- Front half of a toy robot's arm that is posed by hand and carries a drill. Datum: shoulder pivot, arm plumb; x outward from the body, y to the rear, z up; mm.
- Body: face at x −0.1. Split seat from there to x −3.4, 8.2 high and 7.92 fore and aft. Second bearing, bore 5.4, x −5.1 to −6.6; behind it, room 7.6 across and 1.7 deep.
- Rear half: meets at y 0 above z −4 and at y 5 below z −16.5, in a smooth sweep. It brings a pin 2.0 × 3 at x 6.6, z 0.5; a tongue 0.7 high, 0.82 under the skin; and a 2.3 screw at x 15.8, z −19.9 with 4.6 of thread.
- Drill: axis at x 15.8, y 5; rim at z −26.8, notched 5.0 × 0.8 in front. Neck 12 across and 1.5 long, flange 13.3 × 1.2.
- Load: 90 N on the drill, 40 below the pivot, any direction.
- 300,000 yearly.

The drill's axis lies 5 mm behind the pivot. A flat joint at y 0 would leave the rear half undercut round the cuff, so the parting sweeps back with the arm. The piece is nylon with 30% glass, moulded and drawn forward, with a 1.4 mm wall.

Half of the pivot is moulded on: 8 mm across in the friction seat, 5.2 mm in the second bearing, then a flange 7.2 mm across. Pulled straight out at the shoulder, the flange bears on 11 mm², or 8 MPa at 90 N. The wall behind the peg is 3.2 mm thick, and a 2.6 mm hollow relieves the peg's middle.

A sideways pull gives 90 × 40 / 50 mm³ = 72 MPa at the peg's root. ABS yields near 40 MPa, and a peg of it that fits this seat would be loaded to 1.8 times its yield. Hence the nylon with 30% glass, which bears about 100 MPa even when moist, or 1.4 times the load. That sum takes the peg whole, so the rear half must carry its share: the same nylon is asked of that half's designer. Both moulds are to be cut for its shrinkage.

The cuff's end has a 12.1 mm opening for the drill's neck. A rib 4.8 mm wide reaches 0.7 mm past the rim into the notch and keeps the drill from turning.

The model, in build123d:

```python
"""Right arm front, in nylon with 30% glass. It is drawn with x outward from the body, then mirrored: in the result, outward is -x."""

import math
from bisect import bisect
from functools import cache
from itertools import accumulate, pairwise
from build123d import *

FRONT = -1
UPRIGHT, FORWARD = Rot(0, -90, 0), Rot(0, 0, -90)  # turn an axis from +x to +z, and to -y
WALL = 1.4
DRAFT, BOSS_DRAFT, BORE_DRAFT = 1.5, 1, 0.6
GAP = 0.1  # round a piece that lies in another
REBATE, TONGUE = (0.72, 0.8), (0.82, 0.7)  # how far each lies under the skin, and past the parting
SHOULDER_X = 21
ARM_X, ARM_Y = 15.8, 5  # axis of the forearm
BEND_Z = (-4, -16.5)  # between these the parting sweeps back to the forearm
SHOULDER = [(-15.3, 1.6, 3.6, -3.2, 6.2, 2.2), (-14.9, 0, 5.2, 1.5, 7.6, 2.8), (-11.5, 0, 9.2, 5.8, 9.2, 3), (-6, 0, 12.7, 8.2, 9.2, 3),
            (0, 0, 13, 8.5, 8.5, 2.8), (4.8, 0, 12.3, 6.8, 6.8, 2.6), (7.6, 1.4, 10, 3.9, 3.9, 2.3), (8.2, 5.4, 8, 1.2, 1.2, 2)]
ARMOUR, ARMOUR_H = [(2.6, -19, 0), (4.4, -19, 0), (9.4, -9.8, 12), (12.2, -1.6, 3), (17, 0.5, 0), (17, 13, 0), (2.6, 13, 0)], 0.6
STRIP, STRIP_H = [(3.7, -3.9, 2.8), (10.2, -3.9, 3), (11.4, 13, 0), (4.2, 13, 0)], 1.3
UPPER_ARM = [(-20, 11.4, 20.3, -0.6, 9.4, 2), (-16, 11, 20, -0.6, 9.4, 2), (-10.5, 9, 18.6, 0, 8.4, 2),
             (-5, 5, 14.8, 3.2, 5.6, 2), (-1.5, 4, 11, 3, 3.4, 2)]
SLEEVE, SLEEVE_H = [(5, -13.4, 0), (10.6, -13.4, 2), (14.2, -8, 6), (13.4, -3.6, 0), (5, -3.6, 0)], 0.9  # the upper arm comes out of it
CUFF_Z = -26.8
CUFF = [(CUFF_Z, 8.3, 0), (-20.2, 8.1, 2), (-16.8, 5, 0)]  # z, radius, fillet
CUFF_RIB, CUFF_RIB_H = [(2.4, CUFF_Z - 0.7, 0.5), (2.4, -24, 0), (1.8, -17.6, 0.5)], 0.8
LUG_X, LUG_W, CUFF_LUG_Z = 9.4, 3.4, -24.3
WRIST_Z = -39.1
FOREARM = [(WRIST_Z, 5.8, 0.5), (-37.2, 5.9, 0), (-33.6, 8.2, 7), (-27.3, 8.8, 14), (-21, 7.5, 5), (-18.7, 5.4, 0), (-17.2, 5.2, 0.7)]
ELBOW_BAND = [(-21, 6.6, 0), (-18.9, 6.3, 0.5)]
CHANNEL = [(0.8, -28.3, 0), (1.6, -27.2, 0.3), (2.1, -20.2, 0.3)]
WRIST_PANEL = [(3.1, -35.4, 0.6), (3.7, -31.4, 1.5), (1, -29, 0.6)]
FOREARM_DISC = (9.3, -27.7, 3, 0)
DRILL_NECK_D, DRILL_FLANGE_D = 12, 13.3
FIST_STEM = (4.2, 6.2)
END_PLAY = 0.25
FLANGE_T = 1.3
ROOT_R = 0.6
PEG_D, STEM_D, PEG_FLANGE_D = 8, 5.2, 7.2  # the shoulder's peg is as thick as the body's seat allows; its stem runs in a second bearing
PEG_RIB_X = 14.4
PEG_RIB_T = 1.5
PEG_CORE = (2.6, -3.8, 4)  # the hollow in the peg: its diameter, and the x of its ends
PEG_ROOT = [(-2, -7, 0), (3.2, -7, 0), (3.2, 11, 0), (-2, 11, 0)]  # the arm's wall is thicker behind its peg
SHORT_SCREW = 6
PILOT_D, CLEAR_D, BOSS_D, WELL_D, WELL_WALL = 1.8, 2.5, 4.6, 4.8, 1
DOWEL_D, DOWEL_L, POST_D = 2, 3, 4
ARM_SCREW = {"drill": (ARM_X, ARM_Y, -19.9), "fist": (ARM_X, ARM_Y, -27.7)}
ARM_DOWELS = [(6.6, 0, 0.5)]


def faired(rows):
    """The smooth run that a list of rows steers."""
    for _ in range(5):
        cut = [tuple(u + (v - u) * t for u, v in zip(a, b)) for a, b in pairwise(rows) for t in (0.25, 0.75)]
        rows = [rows[0], *cut, rows[-1]]
    return rows


def spaced(rows, count):
    """Rows at even steps along the surface."""
    run = [0, *accumulate(math.hypot(b[0] - a[0], max(abs(v - u) for u, v in zip(a[1:4], b[1:4]))) for a, b in pairwise(rows))]
    out = []
    for k in range(count):
        s = run[-1] * k / (count - 1)
        i = min(bisect(run, s), len(rows) - 1)
        out.append(tuple(u + (v - u) * (s - run[i - 1]) / (run[i] - run[i - 1]) for u, v in zip(rows[i - 1], rows[i])))
    return out


def sunk(rows, inset):
    """The rows of the surface that lies inset below these (above them, if negative)."""
    low, high, way, out = rows[0][0], rows[-1][0], math.copysign(1, inset), []
    for row in rows:
        z = low + inset * 0.999 + (row[0] - low) * (1 - 1.998 * inset / (high - low))
        near = [(r, math.sqrt(inset**2 - (r[0] - z) ** 2)) for r in rows if abs(r[0] - z) < abs(inset)]
        x0, x1, depth = (way * sign * min(way * sign * r[i] - gain for r, gain in near) for i, sign in ((1, -1), (2, 1), (3, 1)))
        if x1 - x0 > 1 and depth > 0.5:
            out.append((z, x0, x1, depth, sum(r[4] for r, _ in near) / len(near)))
    return out


def oval(z, x0, x1, depth, fullness, y, side):
    """A level section, with its seam away from the side that is kept; square ones get draft on their flanks."""
    points, slope = [], (fullness - 2) * math.tan(math.radians(BOSS_DRAFT))
    for k in range(28):
        turn = 2 * math.pi * k / 28
        u, v = side * math.sin(turn), -side * math.cos(turn)
        reach = (abs(u) ** fullness + abs(v) ** fullness) ** (-1 / fullness)
        width = (x1 - x0) / 2 - slope * side * depth * v * reach
        points.append(((x0 + x1) / 2 + width * u * reach, y + depth * v * reach, z))
    return Face(Wire([Edge.make_spline(points, periodic=True, parameters=list(range(29)))]))


def flat_parting(z):
    return 0


def arm_parting(z):
    t = min(max((z - BEND_Z[0]) / (BEND_Z[1] - BEND_Z[0]), 0), 1)
    return ARM_Y * t * t * (3 - 2 * t)


def sculpt(rows, side, inset=0, parting=flat_parting, fullness=None, sections=26):
    """A body lofted up through rows, true on one side of its parting."""
    fine = [(z, x0, x1, (front if side == FRONT else back) - side * parting(z), fullness or n) for z, x0, x1, front, back, n in faired(rows)]
    fine = sunk(spaced(fine, 400), inset) if inset else fine
    with BuildPart() as lofted:
        loft([oval(*row, parting(row[0]), side) for row in spaced(fine, sections)])
    return lofted.part


def both(half):
    """A whole outline from its half at +x."""
    return [*half, *((-x, z, r) for x, z, r in reversed(half))]


def outline(corners, grow=0):
    """A face through corners (x, y, radius), given anticlockwise, and moved out by grow."""
    bends = []
    for a, b, c in zip([corners[-1], *corners], corners, [*corners[1:], corners[0]]):
        u, v = (Vector(b[:2]) - Vector(a[:2])).normalized(), (Vector(c[:2]) - Vector(b[:2])).normalized()
        corner = Vector(b[:2]) + Vector(u.Y + v.Y, -u.X - v.X) * (grow / (1 + u.dot(v)))
        radius = b[2] and max(b[2] + (grow if u.cross(v).Z > 0 else -grow), 0.2)
        turn = math.acos(min(u.dot(v), 1)) / 2
        back = radius * math.tan(turn)
        bends.append([corner - u * back, corner + (v - u).normalized() * (radius / math.cos(turn) - radius), corner + v * back] if radius else [corner])
    edges = []
    for bend, following in pairwise([*bends, bends[0]]):
        edges += [Edge.make_three_point_arc(*bend)] if len(bend) == 3 else []
        edges.append(Edge.make_line(bend[-1], following[0]))
    return Face(Wire(edges))


def prism(corners, side, start, end, grow=0, true_at=0, draft=DRAFT):
    """A front outline drawn from one depth to another on that side; it narrows outward by draft."""
    slope = math.tan(math.radians(draft))
    with BuildPart() as drawn:
        loft([Plane.XZ.offset(-side * depth) * outline(corners, grow - slope * (depth - true_at)) for depth in (start, end)], ruled=True)
    return drawn.part


def block(half, depths, side, inset=0, edge=0):
    """A panel that stands out from the parting; its face leans back, and has rounded edges."""
    low, high = depths
    face = Plane((0, side * low, 0), x_dir=(1, 0, 0), z_dir=(0, side * abs(half[-1][1]), low - high)).offset(-inset)
    with BuildPart() as panel:
        add(prism(both(half), side, 0, low + 2, -inset, high))
        split(bisect_by=face, keep=Keep.BOTTOM)
        if edge > inset:
            front = panel.faces().filter_by(face).sort_by(Axis((0, 0, 0), (0, side, 0)))[-1]
            fillet(front.edges().filter_by(lambda e: e.center().Z > half[0][1] + 1 + inset), edge - inset)
    return panel.part


def turned(profile, place, side=FRONT):
    """A body of revolution from points (along, radius, fillet), about the x of its place; its seam is away from that side."""
    with BuildPart() as body:
        revolve(outline([(p[0], -side * p[1], p[2] if len(p) > 2 else 0) for p in profile]), Axis.X)
    return place * body.part


def disc(sizes, side, inset=0, length=6):
    """A joint disc on a flank: a rounded rim and a crowned middle."""
    x, z, r, lean = sizes
    rim = [(0.2 - length, 0), (-length, r + 0.2), (-0.6, r, 0.16 * r), (-0.5, 0.66 * r), (-0.15, 0.6 * r), (0, 0)]  # a step for the ring groove
    hollow = [(-length - 1.2, 0), (-length - 1, r - inset), (-inset - 0.7, r - inset - 0.2), (-inset - 0.4, 0)]
    return turned(hollow if inset else rim, Pos(x, 0, z) * Rot(0, -lean, 0), side)


def half(shape, side):
    """What lies on one side of y = 0."""
    with BuildPart() as kept:
        add(shape)
        split(bisect_by=Plane.XZ, keep=Keep.TOP if side == FRONT else Keep.BOTTOM)
    return kept.part


def common(a, b):
    with BuildPart() as shared:
        add(a)
        add(b, mode=Mode.INTERSECT)
    return shared.part


def less(a, *others):
    with BuildPart() as left:
        add(a)
        add(others, mode=Mode.SUBTRACT)
    return left.part


def pair(shape):
    """A feature and its mirror image."""
    return [shape, shape.mirror(Plane.YZ)]


def raised(patch, surface, radius, facing=(0, 1, 0)):
    """A panel in relief: what a patch takes of a surface, with its edge rounded."""
    with BuildPart() as panel:
        add(common(patch, surface))
        crown = max(panel.faces().filter_by(GeomType.PLANE, reverse=True), key=lambda f: f.area * abs(f.normal_at().dot(Vector(facing))))
        flanks = [f for f in panel.faces() if f != crown and not (f.is_planar and abs(f.center().Y) < 1.5)]
        fillet([e for f in flanks for e in f.edges() if e in crown.edges()], radius)
    return panel.part


def rod(at, way, d, length, draft=0):
    """A pin, boss or bore from a point; it widens along its way by draft."""
    wide = d + 2 * length * math.tan(math.radians(draft))
    plane = Plane(at, z_dir=way)
    return Solid.make_cone(d / 2, wide / 2, length, plane) if draft else Solid.make_cylinder(d / 2, length, plane)


def well_tube(at, length, wall=WELL_WALL):
    return rod(at, (0, 1, 0), WELL_D + 2 * wall, length, BORE_DRAFT)


def on_parting(shape, parting):
    """The faces that lie in a parting."""
    return [face for face in shape.faces() if all(abs(p.Y - parting(p.Z)) < 0.001 for edge in face.edges() for p in (edge @ 0, edge @ 0.4))]


def seam_room(side, form, zone, posts, parting=flat_parting):
    """The room of the rebate (front) or the tongue (rear). form: the front half at an inset; the step keeps to a zone, and clear of the posts."""
    inset, depth = REBATE if side == FRONT else TONGUE
    play = 0 if side == FRONT else 1.5 * GAP
    with BuildPart() as room:
        add([Solid.extrude(Pos(0, 1, 0) * face, (0, -1 - depth, 0)) for face in on_parting(form(inset), parting)])
        add(prism(zone, FRONT, -10, 10, -play, draft=0), mode=Mode.INTERSECT)
        add([rod((x, -10, z), (0, 1, 0), d + 2 * (GAP + play), 20) for (x, _, z), d in posts], mode=Mode.SUBTRACT)
    return room.part


def posts_of(screws, dowels):
    return [(at, WELL_D + 2 * WELL_WALL) for at in screws] + [(at, POST_D) for at in dowels]


def shelled(skin, room, side, screws, dowels, pilots, seam, socket=DOWEL_L + 1.5, parting=flat_parting):
    """A half shell. The front one has screw bosses, sockets and a rebate; the rear one has sunk wells, dowels and a tongue."""
    way = (0, side, 0)
    bosses = [rod(at, way, BOSS_D, 45, BOSS_DRAFT) if side == FRONT else well_tube(at, 45) for at in screws]
    posts = [rod(at, way, POST_D if side == FRONT else DOWEL_D + 1, 40, BOSS_DRAFT) for at in dowels]
    with BuildPart() as shell:
        add(skin)
        add(less(room, *bosses, *posts), mode=Mode.SUBTRACT)
        if side == FRONT:
            add(seam, mode=Mode.SUBTRACT)
            holes = [rod(at, way, PILOT_D, pilot, -BORE_DRAFT) for at, pilot in zip(screws, pilots)]
            holes += [rod(at, way, DOWEL_D + GAP, socket, -BORE_DRAFT) for at in dowels]
        else:
            lands = [land for face in on_parting(shell.part, parting) for solid in seam.solids() if (cut := face & solid) for land in cut.faces()]
            add([Solid.extrude(land, (0, -TONGUE[1], 0)) for land in lands])
            add([dowel(at) for at in dowels] + [well_tube((x, y, z), -y) for x, y, z in screws if y < 0])
            holes = [rod((x, y + WALL, z), way, WELL_D, 45, BORE_DRAFT) for x, y, z in screws] + [rod(at, way, CLEAR_D, WALL + 1) for at in screws]
        add(holes, mode=Mode.SUBTRACT)
    return shell.part


def dowel(at):
    return turned([(-0.5, 0), (-0.5, DOWEL_D / 2), (DOWEL_L - 0.4, DOWEL_D / 2 - 0.03), (DOWEL_L, DOWEL_D / 2 - 0.3), (DOWEL_L, 0)], Pos(at) * FORWARD)


def peg(d, flange_d, pad_d, root, seat, place, side, hollow=0, stem=None):
    """A pivot peg along x, from the thrust pad at its root down to a flange that lies behind the seat. stem: its diameter, and where it begins."""
    face = seat - END_PLAY
    end, r, pad = face - FLANGE_T, d / 2, pad_d / 2
    tip = [(end, hollow)] if hollow else [(end, 0), (end, r / 2)]
    shank = [(face, stem[0] / 2, 0.2), (stem[1], stem[0] / 2, 0.2), (stem[1] + 0.04, r, 0.3)] if stem else [(face, r, 0.2)]
    return turned([*tip, (end + 0.1, flange_d / 2, 0.3), (face - 0.04, flange_d / 2, 0.3), *shank,
                   (root, r, ROOT_R), (root + 0.02, pad), (root + 1, pad), (root + 1, hollow)], place, side)


FOREARM_AXIS = Pos(ARM_X, ARM_Y, 0)


@cache
def shoulder(side, inset=0):
    return sculpt(SHOULDER, side, inset, arm_parting)


def beyond_parting(side):
    """All that lies past an arm's parting, for the half on that side."""
    top, low = BEND_Z
    with BuildPart() as rest:
        with BuildSketch(Plane.YZ.offset(-50)):
            with BuildLine():
                Bezier((0, top), (0, (2 * top + low) / 3), (ARM_Y, (top + 2 * low) / 3), (ARM_Y, low))
                Polyline((ARM_Y, low), (ARM_Y, -90), (-side * 50, -90), (-side * 50, 50), (0, 50), (0, top))
            make_face()
        extrude(amount=120, dir=(1, 0, 0))
    return rest.part


def barrel(profile, side, inset=0):
    """A turned part of the forearm, from points (z, radius, fillet); both ends are crowned, for draft."""
    low, high = profile[0][0] + inset, profile[-1][0] - inset
    rim = [(min(max(z, low + 0.3 * k), high - 0.3 * (len(profile) - 1 - k)), r - inset, 0 if inset else f) for k, (z, r, f) in enumerate(profile)]
    return turned([(low - 0.1, 0), *rim, (high + 0.1, 0)], FOREARM_AXIS * UPRIGHT, side)


def wider(profile, by):
    return [(z, r + by, f) for z, r, f in profile]


@cache
def upper_arm(side, inset=0):
    """Shoulder and upper arm, with their armour."""
    with BuildPart() as form:
        add(shoulder(side, inset))
        add(sculpt(UPPER_ARM, side, inset, arm_parting, sections=12))
        if not inset:
            add(common(prism(ARMOUR, side, -7, 14), shoulder(side, -ARMOUR_H)))
            add(raised(prism(STRIP, side, -0.5, 14), shoulder(side, -STRIP_H), 0.5))
            add(common(prism(SLEEVE, side, -7, 14), sculpt(UPPER_ARM, side, -SLEEVE_H, arm_parting, sections=12)))
    return form.part


def arm_form(hand, side, inset=0):
    """An arm as a solid; with an inset, the room in it."""
    with BuildPart() as form:
        add(upper_arm(side, inset))
        add(barrel(CUFF if hand == "drill" else FOREARM, side, inset))
    return form.part


def arm_skin(hand, side):
    def on_forearm(half_outline, start, draft):
        return FOREARM_AXIS * prism(both(half_outline), side, start, 9.5, true_at=8.3, draft=draft)

    with BuildPart() as skin:
        add(arm_form(hand, side))
        if hand == "drill":
            rib = barrel(wider([(CUFF_Z - 2, CUFF[0][1], 0), *CUFF[1:]], CUFF_RIB_H), side)
            add(less(common(on_forearm(CUFF_RIB, 2, DRAFT), rib), rod((ARM_X, ARM_Y, CUFF_Z - 3), (0, 0, 1), DRILL_FLANGE_D + 1, 3.6)))
            add(FOREARM_AXIS * block([(LUG_X, CUFF_Z + 0.1, 0), (LUG_X, CUFF_LUG_Z, 0.6)], (LUG_W / 2, LUG_W / 2), side, edge=0.5))
        else:
            add([barrel(ELBOW_BAND, side), *(FOREARM_AXIS * lug for lug in pair(half(disc(FOREARM_DISC, side, length=2.4), side)))])
            if side == FRONT:
                add(less(on_forearm(CHANNEL, 6.2, -22), barrel(wider(FOREARM, -0.4), side)), mode=Mode.SUBTRACT)
                add(common(on_forearm(WRIST_PANEL, 4, 15), barrel(wider(FOREARM, 0.35), side)))
        add(beyond_parting(side), mode=Mode.SUBTRACT)
    return skin.part


def wrist_seat(hand):
    """The opening that holds the hand's stem."""
    if hand == "drill":
        return rod((ARM_X, ARM_Y, CUFF_Z - 0.5), (0, 0, 1), DRILL_NECK_D + GAP, WALL + 1)
    with BuildPart() as seat:
        with Locations((ARM_X, ARM_Y, WRIST_Z + WALL / 2)):
            Box(FIST_STEM[0] + GAP, FIST_STEM[1] + GAP, WALL + 1)
    return seat.part


def peg_core():
    d, start, end = PEG_CORE
    return turned([(start, 0), (start + 0.1, d / 2, 0.8), (end, d / 2), (end, 0)], Rot(90, 0, 0))


def arm_seam(hand, side):
    """It runs from above the wrist to the thick wall behind the peg."""
    low, (x, z, _) = (CUFF_Z if hand == "drill" else WRIST_Z) + 2.5, PEG_ROOT[1]
    zone = [(-2, low, 0), (30, low, 0), (30, 15, 0), (x + 0.5, 15, 0), (x + 0.5, z - 0.5, 0), (-2, z - 0.5, 0)]
    return seam_room(side, lambda inset: less(arm_form(hand, FRONT, inset), beyond_parting(FRONT)), zone, posts_of([ARM_SCREW[hand]], ARM_DOWELS), arm_parting)


hand = "drill"
side = FRONT

room = less(arm_form(hand, side, WALL), prism(PEG_ROOT, side, -3, 14, draft=-BOSS_DRAFT))
stem = (STEM_D, PEG_RIB_X + PEG_RIB_T + END_PLAY - SHOULDER_X)
with BuildPart() as shell:
    add(shelled(arm_skin(hand, side), room, side, [ARM_SCREW[hand]], ARM_DOWELS, [SHORT_SCREW - WALL + 0.7], arm_seam(hand, side), parting=arm_parting))
    add(half(peg(PEG_D, PEG_FLANGE_D, PEG_D + 2 * (ROOT_R + GAP), -GAP / 2, PEG_RIB_X - SHOULDER_X, Pos(), side, stem=stem), side))
    add([wrist_seat(hand), peg_core()], mode=Mode.SUBTRACT)
    if hand == "drill":
        mirror(about=Plane.YZ, mode=Mode.REPLACE)

result = shell.part
```
